This piece joins a swinging cradle to its support trunnion, and leads a 16 mm shaft, brake oil at 35 bar and a cable across, under coolant; it carries 7 kN across the axis and 684 N m against the tilt's end stop, 30 a year. In (y, h) from the tilt axis, the cradle's face has M8 clearance holes at (±42, 27), (-10, 62), (±75, -114) and (-10, -128), 10 mm dowels at (41, 50) and (-45, -125), an oil-wet 35 mm shaft bearing at (-27, -25), an O-ringed port at (45, 0) and a 12 mm cable hole at (24, -122). The trunnion's nose, 24 mm out, is 133 across for 4 mm, then widens to 140 over 6.5 mm to lead a seal on; it repeats shaft and port, both O-ringed, and has its cable hole at (24, 18), six M8 threads on 120 from 15° and an 8 mm dowel at (-53.1, 14.2); the pan's floor falls from (±97, -119.5) to (±55, -143.5).

What crosses the joint shapes this plate. It is sand cast in ductile iron GJS-600, then milled on its faces and outline, whose underside follows the pan.

It is 31 mm thick, with a recess 7 deep that centres the trunnion's nose. The cable's two holes lie 140 mm apart in height, so a channel 20 deep joins them. It is open toward the cradle, and the cable is simply laid in before the faces meet; 4 mm of iron remains between it and the recess.

Round the shaft, an O-ring groove 37 across inside encircles the bearing's bore and keeps the gear oil in. A relief of 30 x 2 clears the bearing's turning inner ring, while the face around it retains the outer one. The oil needs only a 5 mm drilling between flat faces, as the neighbours hold the O-rings.

Six M8 screws of class 12.9, sunk below the cradle's face, hold 6 x 25,000 x 0.1 x 0.06 = 900 N m by friction, above the 684 asked.

CAD program (build123d, mm):

```python
"""Support flange. x is y and y is h, from the tilt axis; the cradle's face is at z = 0, and the trunnion lies toward -z."""

from math import atan, cos, degrees, pi, radians, sin, tan
from typing import NamedTuple
from build123d import *

PX = (1, 0, 0)
PY = (0, 1, 0)
PZ = (0, 0, 1)
NZ = (0, 0, -1)
CUT = Mode.SUBTRACT
STANDING = (Align.CENTER, Align.CENTER, Align.MIN)
G18, G38, UNF34 = 9.73, 16.66, 19.05  # ISO 228 G1/8 and G3/8; 3/4-16 UNF
PITCH = {3: 0.5, 4: 0.7, 5: 0.8, 6: 1, 8: 1.25, 10: 1.5, 12: 1.75, 16: 1.5, 32: 1.5, G18: 0.907, G38: 1.337, UNF34: 1.588}
CLEARANCE = {3: 3.4, 4: 4.5, 5: 5.5, 6: 6.6, 8: 9, 10: 11, 12: 13.5}
COUNTERBORE = {4: 8, 5: 10, 6: 11, 8: 14, 10: 18, 12: 20}


class Holes(NamedTuple):
    """Like holes: their mouths, the drill's way, and a counterbore's (diameter, depth). With a pitch they are tapped."""

    places: list
    along: tuple
    d: float
    depth: float
    pitch: float = 0
    counterbore: tuple = ()
    ream: bool = False  # H7: reamed, or bored
    lead_in: float = 0
    slope: float = 45  # of the lead-in, to the hole's axis


def tapped(places, along, d, depth):
    return Holes(places, along, d, depth, PITCH[d])


def clear(places, along, screw, depth, sunk=0):
    return Holes(places, along, CLEARANCE[screw], depth, counterbore=(COUNTERBORE[screw], sunk) if sunk else ())


def reamed(places, along, d, depth):
    return Holes(places, along, d, depth, ream=True)


def bored(places, along, d, depth, lead_in=1, slope=45):
    return Holes(places, along, d, depth, ream=True, lead_in=lead_in, slope=slope)


def polar(r, angle):
    return r * cos(radians(angle)), r * sin(radians(angle))


def circle(d, n, start=0):
    return [polar(d / 2, start + 360 * k / n) for k in range(n)]


def on(axis, level, points):
    """Points of a face across that axis, as places: X takes (y, z), Y takes (x, z), Z takes (x, y)."""
    return [{"X": (level, u, v), "Y": (u, level, v), "Z": (u, v, level)}[axis] for u, v in points]


def outline(corners):
    with BuildSketch() as sketch:
        Polygon(*[corner[:2] for corner in corners], align=None)
        for u, v, *radius in corners:
            if any(radius):
                fillet(sketch.vertices().sort_by_distance((u, v, 0))[0], radius[0])
    return sketch.sketch


def disc(d, bore=0, at=(0, 0)):
    with BuildSketch() as sketch, Locations(at):
        Circle(d / 2)
        if bore:
            Circle(bore / 2, mode=CUT)
    return sketch.sketch


def slot(length, width, at=(0, 0)):
    with BuildSketch() as sketch, Locations(at):
        SlotOverall(length, width, rotation=90)
    return sketch.sketch


def prism(axis, section, start, end, mode=Mode.ADD):
    """Extrudes a sketch, or a list of corners, along that axis of the open part."""
    plane, way = {"X": (Plane.YZ.offset(start), PX), "Y": (Plane.XZ.offset(-start), PY), "Z": (Plane.XY.offset(start), PZ)}[axis]
    extrude(plane * (outline(section) if isinstance(section, list) else section), amount=end - start, dir=way, mode=mode)


def drill(*groups):
    """Cuts holes in the open part. The drill goes two pitches deeper than the tap."""
    for holes in groups:
        with Locations(*[Plane(place, z_dir=holes.along) for place in holes.places]):
            Cylinder(holes.d / 2, holes.depth, align=STANDING, mode=CUT)
            if holes.pitch:
                Cylinder(round(holes.d - holes.pitch, 1) / 2, holes.depth + 2 * holes.pitch, align=STANDING, mode=CUT)
            if holes.counterbore:
                Cylinder(holes.counterbore[0] / 2, holes.counterbore[1], align=STANDING, mode=CUT)
            if holes.lead_in:
                Cone(holes.d / 2 + holes.lead_in, holes.d / 2 - holes.lead_in, 2 * holes.lead_in / tan(radians(holes.slope)), align=STANDING, mode=CUT)


CRADLE_HALF = 97
SUPPORT_FLANGE_T = 31


class Ring(NamedTuple):
    """A bearing or a shaft seal."""

    bore: float
    d: float
    width: float
    dust_lip: bool = False

    @property
    def seat(self):
        """The k5 shaft that a bearing is pressed onto."""
        return round(self.bore + 0.01, 2)

    @property
    def slip_seat(self):
        """The g5 shaft for a bearing that comes preloaded, and is held by its faces."""
        return round(self.bore - 0.02, 2)


TRUNNION_SEAL = Ring(140, 170, 12, dust_lip=True)
SEAL_LEAD_INS = {16: (14, 3), 50: (46, 4), 110: (102, 7), 125: (119.5, 8), 140: (133, 6.5)}  # DIN 3760, by the track: a cone's small end and length
OILWAY = 5
FACE_GROOVE = (2.7, 1.5)
DOWEL_D = 10
DOWEL_HOLE = 10.5
TIGHT = 0.01  # pull dowels and hardened pins are m6 in N7 holes, and slide into what comes off them
TIGHT_HOLE_D = DOWEL_D - TIGHT
PIN_D = 8
PIN_HOLE = 7.5
WORM_FRICTION = 0.05  # running in oil; at rest it is twice that, and both worms lock


class WormSet(NamedTuple):
    """A single-start, right-hand, dual-lead worm and its throated wheel. Shifting the worm along its axis sets the backlash."""

    module: float
    teeth: int
    worm_d: float
    width: float
    floating: float  # from the mesh to the floating bearing's shoulder
    taper: float = 0.03  # the thread thickens by so much a millimetre toward +z
    setback: float = 0  # its thrust bearings and their cartridge stand so much nearer to the mesh

    @property
    def turned_round(self):
        return self._replace(taper=-self.taper)

    @property
    def tip_d(self):
        return self.worm_d + 2 * self.module

    @property
    def root_d(self):
        return self.worm_d - 2.5 * self.module

    @property
    def throat_r(self):
        return self.worm_d / 2 - self.module

    @property
    def wheel_d(self):
        return round(self.module * (self.teeth + 3.6))

    @property
    def centres(self):
        return (self.module * self.teeth + self.worm_d) / 2

    @property
    def lead(self):
        return pi * self.module

    @property
    def lead_angle(self):
        return degrees(atan(self.module / self.worm_d))

    @property
    def efficiency(self):
        return tan(radians(self.lead_angle)) / tan(radians(self.lead_angle) + atan(WORM_FRICTION))

    def flank_lead(self, side):
        return self.lead * (1 - side * self.taper / 2)

    def flank(self, side, r, turns):
        """The z of the groove's upper (1) or lower (-1) flank at that radius, so many turns from the mesh."""
        return side * (self.lead / 4 + (r - self.worm_d / 2) * tan(radians(PRESSURE_ANGLE))) + turns * self.flank_lead(side)


class SpurPair(NamedTuple):
    pinion: int
    gear: int

    @property
    def ratio(self):
        return self.gear / self.pinion

    @property
    def centres(self):
        return SPUR_MODULE * (self.pinion + self.gear) / 2


ROTARY_SET = WormSet(2.5, 45, 31.5, 24, 46)
ROTARY_SPURS = SpurPair(20, 40)
SPUR_MODULE = 1.5
PRESSURE_ANGLE = 20
WORM_H = -25
WORM_AT = (-ROTARY_SET.centres, WORM_H)
SHAFT_AT = (WORM_AT[0] + ROTARY_SPURS.centres, WORM_H)
PIPE_Y = 45
KNEE_H, KEEL_H, KEEL_HALF = -119, -143, 55  # the underside slopes to a keel
FLANGE_TOP = 75
FLANGE_SHOULDER = 15
LUG_SCREWS = [(-42, 27), (42, 27), (-10, 62), (-75, -114), (75, -114), (-10, -128)]
# Reamed through cradle and flange together, only once the flange is set true to the cradle's other trunnion
LUG_DOWELS = [(41, 50), (-45, -125)]  # above and below the cradle, where a reamer gets at them
BRAKE_FEED_AT = (PIPE_Y, 0)
CABLE_WAY_Y, CABLE_WAY_H, CABLE_WAY_D = 24, (-122, 18), 12


def flange_outline(top, shoulder):
    side = [(KEEL_HALF, KEEL_H, 4), (CRADLE_HALF, KNEE_H, 4), (CRADLE_HALF, shoulder, 0), (CRADLE_HALF - top + shoulder, top, 10)]
    return side + [(-y, h, r) for y, h, r in side[::-1]]


FLANGE_RECESS, SUPPORT_FLANGE_SCREWS, SHAFT_O_RING, SHAFT_HOLE = 7, circle(120, 6, 15), 37, 22
SUPPORT_FLANGE_HOLES = clear(on("Z", 0, SUPPORT_FLANGE_SCREWS), NZ, 8, SUPPORT_FLANGE_T, sunk=9)
SUPPORT_FLANGE_RECESS = bored([(0, 0, -SUPPORT_FLANGE_T)], PZ, SEAL_LEAD_INS[TRUNNION_SEAL.bore][0], FLANGE_RECESS, 2, 30)  # its mouth clears the seal's cone
CABLE_CHANNEL_DEPTH = 20
NOSE_PIN = polar(55, 165)
SUPPORT_FLANGE_FIXINGS = [
    tapped(on("Z", 0, LUG_SCREWS), NZ, 8, 18),
    reamed(on("Z", 0, LUG_DOWELS), NZ, TIGHT_HOLE_D, DOWEL_HOLE),
    Holes(on("Z", 0, [SHAFT_AT]), NZ, SHAFT_HOLE, SUPPORT_FLANGE_T - FLANGE_RECESS, counterbore=(30, 2)),  # clear of the bearing's inner ring
    Holes(on("Z", 0, [BRAKE_FEED_AT]), NZ, OILWAY, SUPPORT_FLANGE_T - FLANGE_RECESS),
    Holes([(CABLE_WAY_Y, CABLE_WAY_H[1], 0)], NZ, CABLE_WAY_D, SUPPORT_FLANGE_T - FLANGE_RECESS),
]
SUPPORT_FLANGE_PIN_HOLE = reamed(on("Z", FLANGE_RECESS - SUPPORT_FLANGE_T, [NOSE_PIN]), PZ, PIN_D, PIN_HOLE)
FLANGE_OUTLINE = flange_outline(FLANGE_TOP, FLANGE_SHOULDER)


def cable_channel():
    low, high = CABLE_WAY_H
    return slot(high - low + CABLE_WAY_D + 1, CABLE_WAY_D + 1, (CABLE_WAY_Y, (low + high) / 2))


def face_groove(o_ring, at=(0, 0)):
    return disc(o_ring + 2 * FACE_GROOVE[0], o_ring, at)


with BuildPart() as flange:
    prism("Z", FLANGE_OUTLINE, -SUPPORT_FLANGE_T, 0)
    prism("Z", face_groove(SHAFT_O_RING, SHAFT_AT), -FACE_GROOVE[1], 0, CUT)
    prism("Z", cable_channel(), -CABLE_CHANNEL_DEPTH, 0, CUT)
    drill(SUPPORT_FLANGE_RECESS, SUPPORT_FLANGE_HOLES, *SUPPORT_FLANGE_FIXINGS, SUPPORT_FLANGE_PIN_HOLE)

result = flange.part
```
